- One side of a robot's upper arm. Each arm has two sides, one driven and one that only follows; one design for both would save cost.
- Datum: shoulder axis; the elbow axis is parallel to it, 85 mm along x.
- Driven side, at both axes: a plastic horn of 22 mm diameter with a 7.98 mm pilot on the axis. A 2.98 mm peg stands 8.5 mm from the axis, away from the other joint. Two 2.9 mm screws sit 7.5 mm to either side in y.
- Following side, at both axes: a brass bush of 7.9 mm diameter with room for 3.3 mm of plate.
- A cable bundle of 9 mm diameter crosses the driven side about 67 mm from the shoulder.
- Torque: 1.0 N m at either end.
- Volume: 4,000 a year.

Both the pilot and the bush fit an 8 mm hole, so one plate serves both sides. It is flat 5052 sheet, 3 mm thick, which leaves 0.3 mm of play on the bush. The laser cuts the outline. The holes for pilots and pegs are drilled in a jig, because they set the joint's position.

The plate is 28 mm wide with round ends, which leaves 4 mm of metal outside each peg hole. Two windows 16 mm wide take out weight. The one from 60 to 77 mm passes the 9 mm cable bundle. Rails of 6 mm remain on each side.

The weakest section is the row of three holes at 53 mm, with a section modulus of 219 mm³. If one plate carries the full torque, it sees 1000 / 219 = 4.6 N/mm².

The model, in OpenSCAD:

```openscad
// Upper arm plate.

$fn = 96;

plate_t = 3;
hub_hole_d = 8;
hub_screw_r = 7.5;
hub_screw_d = 3.2;
peg_r = 8.5;
peg_d = 3;
spare_hole_d = 3;
upper_l = 85;
upper_w = 28;
upper_window_w = 16;
upper_window_r = 5;
upper_windows = [[8.5, 46.5], [60, 77]];
upper_holes_x = 53;
upper_side_hole_y = 8;
upper_side_hole_d = 6;

// Holes for a horn's pilot, screws and peg; at the rear the middle one runs on the idler bush. The link's end lies toward -x.
module hub_holes() {
    circle(d = hub_hole_d);
    for (y = [-hub_screw_r, hub_screw_r])
        translate([0, y]) circle(d = hub_screw_d);
    translate([-peg_r, 0]) circle(d = peg_d);
}

module window(start, end) {
    translate([(start + end) / 2, 0])
        offset(r = upper_window_r)
            square([end - start - 2 * upper_window_r, upper_window_w - 2 * upper_window_r], center = true);
}

linear_extrude(height = plate_t)
    difference() {
        hull()
            for (x = [0, upper_l])
                translate([x, 0]) circle(d = upper_w);

        hub_holes();
        translate([upper_l, 0]) rotate(180) hub_holes();

        for (w = upper_windows)
            window(w[0], w[1]);

        translate([upper_holes_x, 0]) {
            circle(d = spare_hole_d);
            for (y = [-upper_side_hole_y, upper_side_hole_y])
                translate([0, y]) circle(d = upper_side_hole_d);
        }
    }
```
